Two side-hinged doors close the front of a plasma vacuum chamber. Design the frame they seal on, with the post between them.

Datum: chamber centre on the seal face; mm, right and up positive.

- Chamber welded on behind: 304L, 1675 × 1260 inside, 15 walls, outside ribs 70 high.
- Doors: 1210 high, spanning -902.5 to 107.5 and 212.5 to 902.5. Their seal cords run 35 inside their edges.
- Air load: 108 and 71 kN.
- Two upright ribs, 30 × 80, stiffen the post from behind at 90 and 230.
- Hinges at heights -430, 95, 430: M10 screws at ±919.5, and at ±956.5, 35 above and below. Feet reach ±968.5.
- Latch keepers: M8 at 138 and 182, heights ±48.
- Door switches at 127 and 193, height 548: M3 screws 11 above and below. Leads leave upward, in air.
- Room: 1050 sideways, 745 upward.
- 20 a year.

Everything on the chamber's front refers to this one face, so it is a single 40 mm plate of 304L, which welds to the chamber and needs no coating in the plasma. The blank is plasma cut. Seal face, doorways and holes are milled only after welding and stress relief, because welding would warp them.

The doorways are 880 × 1080 and 560 × 1080 mm. Their edges lie 30 mm inside the seal lines, which leaves a post 235 mm wide. It takes up to half of both doors' load, about 90 kN, and the air's own push between the two seal lines, 175 × 1260 mm × 0.101 MPa = 22 kN. Alone, as a simply supported beam between the chamber's walls, it could see 112,000 × 1260 / 8 / 62,700 mm³ = 281 MPa, above 304L's yield of about 170, so it relies on the two ribs.

At 1960 × 1440 mm the plate reaches 11.5 mm past the hinge feet and 5 mm past the roof ribs.

The keepers' threads are blind, 20 mm deep. Each switch lead rises in an 18 mm bore that keeps 7 mm of metal between it and the vacuum.

CAD program (OpenSCAD, mm):

```openscad
// Front flange, lying on its back: the seal face is z = 0, and the brief's up is +y.

$fn = 96;
eps = 0.1;

// turns that point a hole's mouth out of the seal face (+z) or out of the plate's top edge (+y)
UP = [0, 0, 0];
REAR = [-90, 0, 0];
SIDES = [-1, 1];
FLANGE_W = 1960;
FLANGE_H = 1440;
FLANGE_T = 40;
DOOR_U = 902.5;
DOOR_H = 1210;
POST_U = 160;  // middle of the centre post
POST_GAP = 105;  // what shows of it
DOOR_LAP = 65;
function door_w(side) = DOOR_U - side * POST_U - POST_GAP / 2;
function door_mid(side) = side * (DOOR_U - door_w(side) / 2);
function doorway(side) = [door_w(side) - 2 * DOOR_LAP, DOOR_H - 2 * DOOR_LAP];
DOORWAY_R = 30;
HINGE_VS = [-430, 95, 430];
HINGE_OFF = 27;
HINGE_BOLTS = [[-27, -35], [-27, 35], [10, 0]];
KEEPER_BOLTS = [[-22, -48], [-22, 48]];
// door switches on the post
SWITCH_U = 33;
SWITCH_V = 548;
SWITCH_SCREWS = [-11, 11];
LEAD_HOLES = [12.5, 18];  // behind each switch, and up to the edge
SWITCH_LEAD = 24;

module rounded_rectangle(size, r) {
    offset(r = r)
        square([size[0] - 2 * r, size[1] - 2 * r], center = true);
}

// Holes into the face that looks along way.
module drill(mouths, d, depth, way = UP) {
    for (mouth = mouths)
        translate(mouth)
            rotate(way)
                translate([0, 0, -depth])
                    cylinder(d = d, h = depth + eps);
}

module flange() {
    difference() {
        translate([0, 0, -FLANGE_T])
            linear_extrude(FLANGE_T)
                difference() {
                    rounded_rectangle([FLANGE_W, FLANGE_H], 20);
                    for (side = SIDES)
                        translate([door_mid(side), 0])
                            rounded_rectangle(doorway(side), DOORWAY_R);
                }
        for (side = SIDES) {
            switch = POST_U + side * SWITCH_U;
            drill([for (v = HINGE_VS, b = HINGE_BOLTS) [side * (DOOR_U + HINGE_OFF - b[0]), v + b[1], 0]], 10, 26);
            drill([for (b = KEEPER_BOLTS) [POST_U - side * b[0], b[1], 0]], 8, 20);
            drill([for (y = SWITCH_SCREWS) [switch, SWITCH_V + y, 0]], 3, 11);
            // the switch's lead runs up inside the plate, in air
            drill([[switch, SWITCH_V, 0]], LEAD_HOLES[0], SWITCH_LEAD);
            drill([[switch, FLANGE_H / 2, -SWITCH_LEAD]], LEAD_HOLES[1], FLANGE_H / 2 - SWITCH_V + 20, REAR);
        }
    }
}

flange();
```
